A toothed belt 30 mm wide runs on an upright pulley at up to 9,000 rpm and must not climb off its upper end; this part stops it. The pulley is 46.6 mm across, and the belt's back runs at a diameter of 50.2 mm. Four M4 screws on a 33 mm circle pass down through the pulley into a clutch drum and can hold the part as well. In the pulley's end, flush with its face, sits a ball bearing with an outer ring of 24 mm, which should not creep out. Its inner ring is 15.8 mm across and is held by a 15 mm washer on the shaft, standing 2 mm proud, and neither may be touched. 300 a year.

Apart from the screws that clamp it, only the belt's edge and the bearing load this part, and both lightly, so a flat disc is enough. I cut it by laser from 2.5 mm 6061 sheet.

At 54 mm across it stands 1.9 mm above the belt's back, so the belt can't ride over it. The bore is 21 mm. That covers the outer 1.5 mm of the bearing's outer ring all round and keeps the bearing in, while leaving 3 mm of air round the shaft's washer.

Four 4.5 mm holes on the 33 mm circle take the pulley's own screws, so the disc needs no fastening of its own. Between holes and bore 3.75 mm of metal remains. The blanks are tumbled, because a sharp laser edge would wear the belt's side.

CAD program (FreeCAD, mm):

```python
"""Pulley flange."""

import math

import FreeCAD as App
import Part
from FreeCAD import Vector

CLEAR = {3: 3.4, 4: 4.5, 5: 5.5, 6: 6.6}
DRUM_SCREWS = [
    (16.5 * math.cos(math.radians(a)), 16.5 * math.sin(math.radians(a)))
    for a in range(0, 360, 90)
]
TRAY_T = 2.5


def pierce(shape, points, d):
    """Round holes through the flange."""
    holes = [Part.makeCylinder(d / 2, TRAY_T + 2, Vector(u, v, -1)) for u, v in points]
    return shape.cut(holes)


flange = Part.makeCylinder(27, TRAY_T)
flange = pierce(flange, [(0, 0)], 21)
flange = pierce(flange, DRUM_SCREWS, CLEAR[4])

result = flange
Part.show(result)
```
